- Holds a trailing front wheel of a 15.3 kg robotic mower and swivels with it.
- Datum: the swivel axis where it meets the floor.
- Wheel: 94 mm across and 42 mm wide, its axle 33 mm behind the swivel axis and 47 mm up. The axle with its spacers is 48 mm long and has an M5 thread in each end.
- Swivel stem: 10 mm steel with an 18 mm collar, whose underside lies at 108 mm. It must be joined for good.
- A thin strip on each outer side is held by two M3 screws, 18 mm ahead of and behind the axle.
- Nothing may rise above 110 mm beside the stem or reach beyond 85 mm from the swivel axis.
- Worst load: the whole machine set down on this wheel, 150 N.
- Wet grass, fertiliser, kerbs.
- 8,000 a year.

One bent strip makes crown and both legs, so the only joint is the weld at the stem. At 8,000 a year a progressive die pays, and 304 stainless welds well and doesn't rust.

The sheet is 3.04 mm thick. The crown, 30 mm wide, is the weak place: beside the collar, 75 N × 16.5 mm bends it to 27 MPa, and the 33 mm trail twists it to about 29 MPa. Yield is above 200 MPa. The thickness also gives the M3 screws six turns of thread, so no nuts are needed.

The legs stand 48 mm apart and sweep back to the axle. They are about 25 mm wide on the slope and end about 34 mm above the ground. The crown's underside lies at 105 mm, well above the wheel, so clippings fall out. Bends have a 6 mm inside radius. The 10.2 mm hole takes the stem's end for welding.

The part in CadQuery (millimetres):

```python
"""Caster fork."""

import cadquery as cq

STEM_D = 10
CASTER_R = 47
TRAIL = 33
FORK_T, FORK_HALF, FORK_TOP, FORK_BEND = 3.04, 24, 108, 6
FORK_LEG = [(-15, 74, 30), (9, 54, 4), (9, 41, 4), (33, 33, 25), (57, 41, 4), (57, 53, 4), (40, 62, 25), (15, 82, 25)]  # y, z, radius
WHISKER_SCREW = 18

FORK_KNEE = FORK_TOP - FORK_T - FORK_BEND  # where the legs' bends end
FORK_HOLES = [(TRAIL, 5.3), (TRAIL - WHISKER_SCREW, 3), (TRAIL + WHISKER_SCREW, 3)]  # y, diameter

w, outer = FORK_LEG[-1][0], FORK_HALF + FORK_T


def arch(half, top, bend):
    """A block from the ground to top, with its two upper corners rounded."""
    return (
        cq.Workplane("XZ", origin=(0, 60, 0))
        .center(0, top / 2)
        .rect(2 * half, top)
        .extrude(80)
        .edges("|Y and >Z")
        .fillet(bend)
    )


bow = arch(outer, FORK_TOP, FORK_BEND + FORK_T).cut(arch(FORK_HALF, FORK_TOP - FORK_T, FORK_BEND))

# side profile, extruded across the fork
side = (
    cq.Workplane("YZ", origin=(-outer, 0, 0))
    .polyline([(-w, FORK_TOP), *((y, z) for y, z, _ in FORK_LEG), (w, FORK_TOP)])
    .close()
    .extrude(2 * outer)
)
for y, z, r in FORK_LEG:
    side = side.edges(cq.selectors.NearestToPointSelector((0, y, z))).fillet(r)

fork = bow.intersect(side)
fork = fork.cut(
    cq.Workplane("XY", origin=(0, 0, FORK_KNEE)).circle((STEM_D + 0.2) / 2).extrude(FORK_TOP + 1 - FORK_KNEE)
)
for y, d in FORK_HOLES:
    fork = fork.cut(cq.Workplane("YZ", origin=(-40, y, CASTER_R)).circle(d / 2).extrude(80))

result = fork
```
